- Purpose: tie the bottom edges of a rack's two side plates and fix the distance between them. Frames slide in slots in those plates, so the length between the seats matters most.
- Each plate has a seat 20.4 mm wide, open at the bottom. Its upper edge is 8.6 mm above the table on which the plates stand. The two seat floors must end up 267 mm apart.
- One M3 screw comes through each seat floor, centred on the seat, 4.5 mm above the table, and reaches 8.7 mm in.
- The piece may not touch the table. The lowest frame passes 12 mm above the table.
- It sees water drops, alcohol wipes and washing.
- Quantity: 6,000 a year, two per rack.

The seats call for a plain rectangular piece, so I take stock flat bar in aluminium 6063, 20 × 8 mm with 1 mm corner radii. The bar's section needs no machining: 0.4 mm of play in the seat's width takes up its tolerance.

Centred on the screws, the bar lies between 0.5 and 8.5 mm above the table. It clears the table by 0.5 mm and the seat's upper edge by 0.1 mm.

Only the length is precise. Both ends are milled to 267 mm, because they bear on the seat floors and set the distance between the plates.

Each end has an M3 thread 10 mm deep in a hole drilled 12 mm deep. The screw enters 8.7 mm, nearly three diameters, so it cannot bottom out before it clamps. Anodising protects the bar from water and detergent; the threads are plugged during coating.

The model, in FreeCAD:

```python
"""Cross bar. The origin is the bar's centre, 4.5 mm above the table."""

import FreeCAD as App
import Part
from FreeCAD import Vector

WIDTH = 288
PLATE = 12.5
SPAN = WIDTH - 2 * PLATE
BAR_W = 20
BAR_H = 8
BAR_R = 1
SEAT_DEPTH = 2
BAR_L = SPAN + 2 * SEAT_DEPTH
THREAD = 3
TAP_DRILL = 2.5
TAP_DEPTH = 10
DRILL_DEPTH = 12


def end_faces(length):
    """Both ends of a piece that lies along y, looking outward."""
    return [(Vector(0, side * length / 2, 0), Vector(0, side, 0)) for side in (-1, 1)]


bar = Part.makeBox(BAR_W, BAR_L, BAR_H, Vector(-BAR_W / 2, -BAR_L / 2, -BAR_H / 2))
long_edges = [e for e in bar.Edges if abs(e.BoundBox.YLength - BAR_L) < 0.01]
bar = bar.makeFillet(BAR_R, long_edges)

for centre, outward in end_faces(BAR_L):
    bar = bar.cut(Part.makeCylinder(THREAD / 2, TAP_DEPTH, centre, -outward))
    bar = bar.cut(Part.makeCylinder(TAP_DRILL / 2, DRILL_DEPTH, centre, -outward))

result = bar
Part.show(result)
```
